- Edge and bed for a robot's glass face. 1,000 a year.
- Datum: the middle of the glass's front; x across, z up, depth backward.
- Glass: rounded, about 316 x 211 x 2 mm, on 0.8 mm tape.
- Display, bonded behind the bed: 263 x 157 x 3.5 mm, picture 256 x 144 mm.
- Camera: 8 mm lens at z = 90. Touch lead: 20 x 1.6 mm, at x = 34, z = 86.
- Metal carrier: front face 12 deep, holes at x = ±72, z = ±86.
- Rear shell: screwed from behind at x = ±98, z = ±84, 26 deep; its outline is about 325 x 221 mm, its wall 2.5 mm.
- Screws for carrier and shell: tapping, 2.9 x 9.5 mm; they pass through 2.3 mm of carrier or 2.2 mm of shell.
- Neck cover: a barrel 70 mm wide, radius 43 mm, about an axis 58 deep and 61 below. The head nods on it; no finger may get in beside it.
- Load: 200 N down on the top edge.

One moulding joins glass, display, carrier and shell, so their positions depend on a single tool. White ABS needs no paint.

The frame is 5 mm deep. A 2.8 mm recess takes glass and tape flush, with 1.2 mm of room round the glass, and leaves a 2.2 mm bed. Its window, 258 x 146 mm, clears the picture by 1 mm all round. A lens hole and a slot for the touch lead pass through the bed, and low ribs behind it keep the display roughly in place. They leave it 1.2 mm on each side, 0.2 mm more than the window clears the picture by, so it must be centred with 1.2 mm shims against the ribs while it is bonded.

Four bosses reach the carrier. If they shared the lean evenly, it would put 50 N on each, 7 mm from the bed, and 6 mm bosses would do: 350 N mm on 20.7 mm³, or 17 MPa. But it lands on the top edge, and the window parts that edge from the lower bosses, so the upper two may take nearly all of it: 100 N each, or 34 MPa. ABS yields at about 40 MPa, which leaves too little in hand. So these four bosses are 7 mm thick; that gives 33.3 mm³ and 21 MPa, which ABS can bear. Four longer bosses take the rear shell. They are 7.5 mm thick and hollowed from the front, under the glass, so that they don't sink. A thin lip inside the shell's wall lines up the seam.

Under the chin, two side walls stand less than 2 mm from the barrel and reach 48 mm back. A short roof joins them.

CAD program (build123d, mm):

```python
"""Head frame. The white edge round the glass, and the bed of glass and display."""

import math
from build123d import *

WALL = 2.5
FACE = [(158.5, 0), (156.3, 34), (149, 61.5), (135.3, 81), (121, 93), (102, 100.5), (55, 104.8), (0, 106.3)]
HEAD_RIM, HEAD_FRAME_T, GLASS_T = 4.2, 5, 2
GLASS_SEAT, PANE_ROOM, TAPE_T = 0.5, 1.2, 0.8  # the seat beyond the face's outline, the room round glass and display, the tape under the glass
PILOT = 2.3
PILOT_DEPTH = 9
BOSS_D = 6
CARRIER_BOSS_D = 7  # the upper two may take nearly all of a lean on the head
TALL_BOSS_D, TALL_BOSS_CORE = 7.5, 4.5  # a tall boss is cored out from its hidden foot
BARREL_W = 70
BARREL_ROOM = 1
DISPLAY, ACTIVE = (263, 157, 3.5), (256, 144)
CARRIER_Y = 12
CARRIER_SCREWS = (144, 172)
SHELL_SCREWS = (196, 168)
SHELL_BOSS_Y = 26
FACE_CAMERA_Z = 90
LENS_HOLE = 8.2
FACE_WINDOW, FACE_WINDOW_R = (ACTIVE[0] + 2, ACTIVE[1] + 2), 6
TAIL_AT = (34, 86)
TAIL_SLOT = (24, 3.6)
GUARD_T, GUARD_ROOF, GUARD_REACH, GUARD_FOOT = 2.2, 18, 48, (-106.8, -102)  # the walls under the chin: how far back roof and sides reach; the sides' lower edge, front and back


def moved_out(points, grow, closed=True):
    """Plane points that run anticlockwise, each moved outward by grow, or by its own number of a list."""
    out = []
    for k, p in enumerate(points):
        before, after = (points[k - 1], points[(k + 1) % len(points)]) if closed else (points[max(k - 1, 0)], points[min(k + 1, len(points) - 1)])
        way = sum((v.normalized() for v in (Vector(p) - Vector(before), Vector(after) - Vector(p)) if v.length), Vector()).normalized()
        step = grow[k] if isinstance(grow, list) else grow
        out.append((p[0] + step * way.Y, p[1] - step * way.X))
    return out


def all_round(quarter, grow=0.0):
    half = [*quarter, *((-x, y) for x, y in quarter[-2::-1])]
    return moved_out([*half, *((x, -y) for x, y in half[-2:0:-1])], grow)


def hoop(points):
    return Wire([Edge.make_spline(points, periodic=True)])


def face_line(y, grow):
    """The face's outline in the head's frame."""
    return hoop([(x, y, z) for x, z in all_round(FACE, grow)])


def rod(a, b, d, d_end=None):
    """A round bar from a to b, tapered if d_end is given."""
    plane, length = Plane(a, z_dir=Vector(b) - Vector(a)), math.dist(a, b)
    return Solid.make_cylinder(d / 2, length, plane) if d_end is None else Solid.make_cone(d / 2, d_end / 2, length, plane)


def boss(at, way, length=60, d=BOSS_D):
    """A drafted post from its end face into the wall."""
    return rod(at, tuple(Vector(at) + Vector(way) * length), d, d + 0.02 * length)


def cored(at, way, depth, d=PILOT):
    """A hole that a drafted core pin leaves."""
    return rod(tuple(Vector(at) - Vector(way)), tuple(Vector(at) + Vector(way) * depth), d + 0.02, d - 0.02 * depth)


def boss_cores(ends, foot, grow=0.0):
    """Hollows in tall bosses that point backward, from y = foot to just short of their screw holes."""
    return [rod((x, foot, z), (x, y - PILOT_DEPTH - 1.5 + grow, z), TALL_BOSS_CORE + 0.6 + 2 * grow, TALL_BOSS_CORE + 2 * grow) for x, y, z in ends]


def corners(w, h):
    return [(s * w / 2, t * h / 2) for s in (1, -1) for t in (1, -1)]


SHELL_BOSSES = [(x, SHELL_BOSS_Y, z) for x, z in corners(*SHELL_SCREWS)]


def face_openings():
    with BuildSketch(mode=Mode.PRIVATE) as openings:
        RectangleRounded(*FACE_WINDOW, FACE_WINDOW_R)
        with Locations((0, FACE_CAMERA_Z)):
            Circle(LENS_HOLE / 2)
        with Locations(TAIL_AT):
            SlotOverall(*TAIL_SLOT)
    return openings.sketch


def chin_guard():
    """A roof and two sides that close round the neck's barrel, and keep fingers from the nod gears."""
    def wall(root, tip, reach):
        ends = [Wire.make_polygon([(x0, y, z0), (x1, y, z0), (x1, y, z1), (x0, y, z1)]) for y, (x0, x1, z0, z1) in ((HEAD_FRAME_T, root), (reach, tip))]
        return Solid.make_loft(ends, ruled=True)

    side, top = BARREL_W / 2 + BARREL_ROOM, -DISPLAY[1] / 2 - PANE_ROOM
    sides = [wall((s * side, s * (side + GUARD_T), GUARD_FOOT[0], top), (s * (side + 0.4), s * (side + GUARD_T - 0.4), GUARD_FOOT[1], top - 0.5), GUARD_REACH) for s in (1, -1)]
    return [*sides, wall((-side - 1, side + 1, top - 0.3 - GUARD_T, top - 0.3), (-side - 1, side + 1, top - 0.1 - GUARD_T, top - 0.5), GUARD_ROOF)]


back = HEAD_FRAME_T
with BuildPart() as frame:
    add(Solid.make_loft([face_line(y, HEAD_RIM - less) for y, less in ((0, 1.8), (0.6, 0.9), (2, 0.3), (back, 0))], ruled=True))
    add(Solid.make_loft([face_line(y, GLASS_SEAT) for y in (-1, GLASS_T + TAPE_T)], ruled=True), mode=Mode.SUBTRACT)
    add(Solid.extrude(Face(face_line(back, HEAD_RIM - WALL - 0.3), [face_line(back, HEAD_RIM - WALL - 1.9)]), (0, 2.8, 0)))  # lip inside the shell
    add([boss((x, CARRIER_Y, z), (0, -1, 0), CARRIER_Y - 4, CARRIER_BOSS_D) for x, z in corners(*CARRIER_SCREWS)])
    add([boss(end, (0, -1, 0), SHELL_BOSS_Y - 4, TALL_BOSS_D) for end in SHELL_BOSSES])
    add(chin_guard())
    with BuildSketch(Plane.XZ.offset(-back)):  # ribs that locate the display
        with GridLocations(DISPLAY[0] + 2 * PANE_ROOM + 1.5, 0, 2, 1):
            Rectangle(1.5, 40)
        with GridLocations(108, DISPLAY[1] + 2 * PANE_ROOM + 1.5, 2, 2):
            Rectangle(24, 1.5)
    extrude(amount=-2.8)
    extrude(Plane.XZ * face_openings(), -back - 1, mode=Mode.SUBTRACT)
    add([cored((x, CARRIER_Y, z), (0, -1, 0), CARRIER_Y - 4.2) for x, z in corners(*CARRIER_SCREWS)], mode=Mode.SUBTRACT)
    add([cored(end, (0, -1, 0), PILOT_DEPTH) for end in SHELL_BOSSES] + boss_cores(SHELL_BOSSES, GLASS_T), mode=Mode.SUBTRACT)

result = frame.part
```
